We need a removable cover for the gas detector on top of the robot. It also hides the openings in the steel plate under it.

Positions are y rearward from the chassis middle, heights from the plate. The openings reach forward to y = -90, and cable grommets start at y = -107. The detector, 130 mm wide over its ears, runs from y = 100 to 170 and is 36 mm high with its cable. It has to breathe the outside air.

Between y = -52 and 60 the cover lies between two bracket legs, 242 mm apart inside. A plug hangs above it, 60 mm up. Three steel tabs with M3 threads hold it, 20 mm up: two face sideways at y = 178, 112.8 mm from the centre line, and one faces rearward at y = 203.8. All lean 3° inward.

Sun, rain and knocks; 100 a year, with little money for tools.

A shallow box with one open side, at 100 a year, suits vacuum forming. One hollow tool gives a true outer face, and 3 mm ABS takes knocks. That is the wall after forming: the box has about 1.5 times the area of its opening, so a 3 mm sheet would thin to about 2 mm on average, and it takes a sheet of about 4.5 mm. The part is then trimmed, drilled and painted red.

It is 234 mm wide, which leaves 4 mm to each bracket leg, and runs from y = -98 to 208. That covers the openings and stops short of the grommets. At 44 mm high it leaves 41.5 mm inside for the 36 mm detector, and stays 16 mm below the plug.

The walls draft by 3°, so the sheet leaves its tool and the inside lies flat against the leaning tabs. A 9 mm bevel with blended edges keeps the sheet from thinning at a sharp top corner.

Three 4 mm holes take the screws. Six 5 mm holes in the rear wall let air to the detector. The rim stands 0.5 mm off the plate, so the trimmed edge does not rub the paint.

CAD program (CadQuery, mm):

```python
"""Red case. Heights are from the floor: the top of the steel plate is BASE_TOP, at 398.5."""

import math
import cadquery as cq

THICK = 3
SKIN = 3  # wall of the formed covers
SHELL_TOP = 277
DECK = (416, 536, 116, (33, 33), 23, 17, 1.5, 4)
CASE = (234, 306, 44, (42, 18), 9, 9, 3, 4)
CASE_Y = 55
RIM_GAP = 0.5  # under the red case's trimmed rim
TAPE_SQUEEZED = 2.5
DECK_Z = SHELL_TOP + TAPE_SQUEEZED
DECK_TOP = DECK_Z + DECK[2]
CASE_BOLT_Y, CASE_BOLT_Z = 178, 20
BASE_TOP = DECK_TOP + THICK
CASE_Z = BASE_TOP + RIM_GAP
X, Y, Z = cq.Vector(1, 0, 0), cq.Vector(0, 1, 0), cq.Vector(0, 0, 1)


def tan(degrees):
    return math.tan(math.radians(degrees))


def wall_place(cover, bottom, middle, way, along, z):
    """A place on the drafted outside wall of a formed cover, which faces way; along runs across that wall."""
    half = (cover[0] if abs(way.x) else cover[1]) / 2 - (z - bottom) * tan(cover[6])
    side = Y if abs(way.x) else X
    return cq.Plane(Y * middle + way * half + side * along + Z * z, side, way + Z * tan(cover[6]))


CASE_PLACES = [wall_place(CASE, CASE_Z, 0, X * s, CASE_BOLT_Y, BASE_TOP + CASE_BOLT_Z) for s in (1, -1)] + [wall_place(CASE, CASE_Z, CASE_Y, Y, 0, BASE_TOP + CASE_BOLT_Z)]
VENT_PLACES = [wall_place(CASE, CASE_Z, CASE_Y, Y, s * x, BASE_TOP + CASE_BOLT_Z) for x in (30, 45, 60) for s in (1, -1)]  # for the gas detector


def cover_body(sizes, bottom, middle, inset=0):
    """The outside of a formed cover, or with an inset its inside."""
    width, length, height, corners, across, down, draft, blend = sizes
    slope = math.degrees(math.atan2(down, across))
    rise = height - down - inset * tan((90 - slope) / 2)
    plan = (
        cq.Sketch()
        .rect(width - 2 * inset, length - 2 * inset)
        .vertices("<Y")
        .fillet(corners[0] - inset)
        .reset()
        .vertices(">Y")
        .fillet(corners[1] - inset)
        .reset()
    )

    def level_and_high(edge):
        start, end = edge.startPoint().z, edge.endPoint().z
        return min(start, end) > bottom + rise - 0.01 and abs(start - end) < 0.01

    return (
        cq.Workplane("XY", origin=(0, middle, bottom))
        .placeSketch(plan)
        .extrude(rise, taper=draft)
        .faces(">Z")
        .wires()
        .toPending()
        .extrude(height - inset - rise, taper=90 - slope)
        .edges()
        .filter(level_and_high)
        .fillet(blend - inset)
    )


CASE_HOLES = [(CASE_PLACES, 4), (VENT_PLACES, 5)]

cover = cover_body(CASE, CASE_Z, CASE_Y).cut(cover_body(CASE, CASE_Z, CASE_Y, SKIN))
for places, diameter in CASE_HOLES:
    for place in places:
        cover = cover.cut(cq.Workplane(place).circle(diameter / 2).extrude(SKIN + 1, both=True))

result = cover
```
